- Three of these, stacked, seal the turning stem of a ball valve towards the outside.
- Stem: 15.94 mm, smooth; it makes quarter turns, 400,000 between seal changes.
- Housing: 21 mm bore with a flat floor and a 30° lead-in at its mouth. The stack has 6 mm of height.
- A flat gland presses on the stack through springs with about 1,100 N.
- Line pressure 40 bar, -10 to 120 °C, no lubricant.
- 15,000 a year.

A dry stem that turns slowly at up to 120 °C calls for PTFE. It slides without grease and flows sideways under load, which is what makes it seal.

Each ring is 2 mm high, a third of the stack. It is 15.86 mm inside and 21.08 mm outside, 0.08 mm tight on both stem and housing, so it already touches both before the gland is loaded.

The springs then press it with 1,100 / 147 mm² = 7.5 MPa, nearly twice the line's 4 MPa. The section stays a plain rectangle, since floor, gland and neighbouring rings are all flat. The rings are turned from tube and faced on both sides. Wear over the full number of turns is to be tested.

The model, in CadQuery:

```python
"""Packing ring."""

import cadquery as cq

STEM_D = 16
PACKING_D = 21
PACKING_T = 2
PACKING_FIT = 0.08  # tight on stem and bore before the gland is loaded
RUN = 0.06

bore = STEM_D - RUN - PACKING_FIT
outside = PACKING_D + PACKING_FIT
height = PACKING_T

result = cq.Workplane("XY").circle(outside / 2).circle(bore / 2).extrude(height)
```
